A prosthetic forearm has a vent through its outer shell near the elbow, and this part lines and trims the hole. The hole is 9.9 mm in diameter, with a flat 11.8 mm across sunk 0.6 mm into the shell's curved skin. From that flat to the shell's inner face is 2.4 mm. A soft foam washer with an 8 mm bore presses on the inner face, and the part must leave it alone. Air needs the full 8 mm. The part carries no load but sees sweat and sleeves every day. We need 200 a year.

Sweat and rubbing decide the material: 316L stainless, which stands up to salt and takes a polish. 303 turns more freely from bar, but the sulphur that makes it do so lets sweat pit it. A bore of 8 mm keeps the vent fully open. The spigot is 9.5 mm outside, which leaves 0.2 mm all round for epoxy in the 9.9 mm hole and a wall of 0.75 mm, enough for a part without load.

The spigot is 2 mm long, so it ends 0.4 mm short of the shell's inner face and stays clear of the foam washer's seat. The flange is 11.4 mm across, to drop into the 11.8 mm flat and hide the glue gap. At 0.9 mm thick it stands 0.3 mm above the skin along the arm and, where the skin curves away, up to 0.7 mm at the sides, so there is little for a sleeve to catch on. The ring is a plain turned profile that only needs tumbling and polishing afterwards.

CAD program (build123d, mm):

```python
"""Vent ring."""

import math
from build123d import *

VENT_D = 9.5
VENT_BORE = 8


def polar(radius, angle, centre=(0, 0)):
    return (centre[0] + radius * math.cos(math.radians(angle)), centre[1] + radius * math.sin(math.radians(angle)))


def bearing(start, end):
    return math.degrees(math.atan2(end[1] - start[1], end[0] - start[0]))


def chain(turns):
    """A face whose straight edges run from arc to arc; an arc is (start, heading, end)."""
    edges = []
    for (start, heading, end), following in zip(turns, turns[1:] + turns[:1]):
        if math.dist(start, end) > 1e-6:
            edges.append(Edge.make_tangent_arc(start, polar(1, heading), end))
        edges.append(Edge.make_line(end, following[0]))
    face = Face(Wire(edges))
    return face if face.normal_at().Z > 0 else -face


def rounded(*corners):
    """The face inside corners (x, y) or (x, y, fillet radius)."""
    turns = []
    for before, corner, after in zip(corners[-1:] + corners[:-1], corners, corners[1:] + corners[:1]):
        come, go = bearing(before, corner), bearing(corner, after)
        back = corner[2] * abs(math.tan(math.radians(go - come) / 2)) if len(corner) > 2 else 0
        turns.append((polar(-back, come, corner), come, polar(back, go, corner)))
    return chain(turns)


def vent_profile():
    return [(VENT_D / 2, -2), (VENT_D / 2, 0), (5.7, 0), (5.7, 0.9)]


profile = [(VENT_BORE / 2, -2), *vent_profile(), (VENT_BORE / 2, 0.9)]

with BuildPart() as piece:
    with BuildSketch(Plane.XZ):
        add(rounded(*profile))
    revolve(axis=Axis.Z)

result = piece.part
```
